A camera cradle hangs on this shaft outside its two bearings, and a worm wheel drives it between them. Measure z inward from the outer bearing's inner face. Bearings of 17 mm bore, inner ring 22.8 mm outside, fill z -10 to 0 and 31 to 41. Parts of 20 mm bore fill 2.15 to 30, then a 1 mm spacer; an M17 x 1 locknut fills 41 to 46. The cradle's hub, bore 17, covers -33 to -10 and is drawn on by an M5 screw with a washer. Two keys lie in line, both sunk 2.5 mm: 6 mm wide, z 3 to 23, and 4 mm wide, z -29 to -13. An angle sensor's flatted 4 mm shaft reaches in from z 52 to 35.5 and must follow without play. Worst load: 14 N m of torque with 12 N m of bending at the outer bearing. Indoors, 400 a year.

Everything stacks against one shoulder, so I turn the shaft in one piece from 303 stainless, mill the keyseats and grind the seats. The shoulder is a 22.5 mm collar from z 0 to 2.15, just inside the bearing ring's 22.8 mm.

Two lengths are short on purpose. The 20 mm seat ends at 29.5, so the nut clamps the parts and not the shaft. The outer end stops 0.44 mm inside the hub's face, so the washer pulls on the hub.

Bearing journals are 17.006 mm for a tight ring; the hub's seat is 16.98, so it goes on by hand. The 16.6 mm grinding relief at the collar sees 27 MPa of bending and 16 of shear, about 38 combined, which is low.

The inner end narrows to 11 mm and has a 4 mm bore, 16 mm deep. An M2.5 set screw at z 47.8 presses on the sensor's flat and removes its play.

CAD program (CadQuery, mm):

```python
"""Tilt shaft. A set screw in its inner end bears on the flat of the angle sensor's shaft: with the cradle level, the sensor stands in the middle of its track."""

from math import hypot, radians, tan
import cadquery as cq

PITCH = {2: 0.4, 2.5: 0.45, 3: 0.5, 4: 0.7, 5: 0.8, 6: 1}
SLIP = 0.02                                      # comes off a shaft or pilot that is put in by hand
TIGHT = 0.006                                    # goes onto a journal that turns in its bearing (k5)
PRESSED = 0.02                                   # the hole of a pressed pin, and the seat of a key, are this much under size
WORM_Z = 13
SEAT_D = 20
WHEEL_FACE = 9
RIM_LOW = WORM_Z - WHEEL_FACE / 2
STACK_Z, WHEEL_TOP = 3, 30                       # where the wheel's key starts, and where the parts of 20 mm bore end
WHEEL_KEY, HUB_KEY = (6, 4, 20), (4, 4, 16)      # width, height, length; the wheel's is the low form, DIN 6885-3
KEY_DEPTH = 2.5
B_TILT = (17, 35, 10, 22.8)
POT_SHAFT = 4
SHELL_X = 39.5
WALL_X = 23
SPACER_L = 1
INNER_BEARING = WHEEL_TOP + SPACER_L
NUT_Z, NUT_H = INNER_BEARING + B_TILT[2], 5
FINGER_T = 6.35
COLLAR_D, SHAFT_END, COUPLING_D, COUPLING_Z, COUPLING_SCREW, POT_BORE_L = 22.5, 50, 11, 47.8, 2.5, 16
DRAG_T = 2.66
WASHER_T = 3
FELT_SQUEEZE = 0.5
DRAG_X = SHELL_X + 0.4
DISC_X = DRAG_X + DRAG_T + WASHER_T - FELT_SQUEEZE
DISC_T = 10.5
HUB_KEY_X = 36
SEAT_END = WHEEL_TOP - 0.5                       # short of where those parts end, so that the nut clamps them
SHAFT_START = WALL_X - DISC_X - DISC_T
TILT_THREAD = NUT_Z - 0.5
TILT_JOURNAL = B_TILT[0] + TIGHT
TILT_SHAFT = [(B_TILT[0] - SLIP, SHAFT_START, 0.5), (B_TILT[0] - SLIP, -B_TILT[2]), (TILT_JOURNAL, -B_TILT[2]), (TILT_JOURNAL, 0), (COLLAR_D, 0), (COLLAR_D, RIM_LOW - FINGER_T),
              (SEAT_D - SLIP, RIM_LOW - FINGER_T), (SEAT_D - SLIP, SEAT_END, 0.5), (TILT_JOURNAL, SEAT_END), (TILT_JOURNAL, TILT_THREAD), (B_TILT[0], TILT_THREAD),
              (B_TILT[0], NUT_Z + NUT_H, 0.6), (COUPLING_D, NUT_Z + NUT_H), (COUPLING_D, SHAFT_END, 0.3)]
END_TAP, HUB_KEY_Z = 17, WALL_X - HUB_KEY_X - HUB_KEY[2]
TILT_KEYSEATS = [(SEAT_D, STACK_Z, WHEEL_KEY), (B_TILT[0], HUB_KEY_Z, HUB_KEY)]
TILT_GROOVES = [(B_TILT[0] - 0.4, -1.5, 1.5), (B_TILT[0] - 0.4, SEAT_END, 1.5), (B_TILT[0] - 1.5, TILT_THREAD - 1.5, 1.5)]


def contour(profile):
    """A half section as (radius, z) points, with its chamfers."""
    rows = [(r[0] / 2, r[1], r[2] if len(r) > 2 else 0) for r in profile]
    rows = [(rows[0][0] - 1, rows[0][1], 0), *rows, (rows[-1][0] - 1, rows[-1][1], 0)]
    points = []
    for before, (r, z, edge), after in zip(rows, rows[1:], rows[2:]):
        for other in (before, after) if edge else ((r, z),):
            far = hypot(other[0] - r, other[1] - z) or 1
            points.append((r + (other[0] - r) * edge / far, z + (other[1] - z) * edge / far))
    return points


def turned(points):
    return cq.Workplane("XZ").polyline(points).close().revolve(360, (0, 0, 0), (0, 1, 0))


def groove(diameter, start, width):
    return turned([(diameter / 2, start), (diameter * 1.5, start), (diameter * 1.5, start + width), (diameter / 2, start + width)])


def keyseat(diameter, start, key):
    """A keyseat is P9: its key sits tight."""
    width, height, length = key
    return (
        cq.Workplane("YZ", origin=(diameter / 2 - KEY_DEPTH, 0, 0))
        .center(0, start + length / 2)
        .slot2D(length, width - PRESSED, 90)
        .extrude(height)
    )


def bore(diameter, depth, mouth=0.0, point=0.0):
    """A hole from z = 0 downward, with a 90 degree mouth of that diameter; point: the diameter of the drill whose tip ends it."""
    rows = [(0, 0), (mouth / 2, 0), (diameter / 2, (diameter - mouth) / 2)] if mouth else [(0, 0), (diameter / 2, 0)]
    rows += [(diameter / 2, -depth)] + [(point / 2, -depth)] * (0 < point < diameter) + [(0, -depth - point / 2 / tan(radians(70)))]
    return turned(rows)


def tapped(size, depth):
    return bore(size, depth, point=size - PITCH[size])


shaft = turned([(0, SHAFT_START), *contour(TILT_SHAFT), (0, SHAFT_END)])
for diameter, start, width in TILT_GROOVES:
    shaft = shaft.cut(groove(diameter, start, width))
for diameter, start, key in TILT_KEYSEATS:
    shaft = shaft.cut(keyseat(diameter, start, key))
shaft = shaft.cut(tapped(5, END_TAP).rotate((0, 0, 0), (1, 0, 0), 180).translate((0, 0, SHAFT_START)))
shaft = shaft.cut(bore(POT_SHAFT, POT_BORE_L, POT_SHAFT + 0.6, POT_SHAFT).translate((0, 0, SHAFT_END)))
shaft = shaft.cut(cq.Workplane("YZ").center(0, COUPLING_Z).circle(COUPLING_SCREW / 2).extrude(COUPLING_D))

result = shaft
```
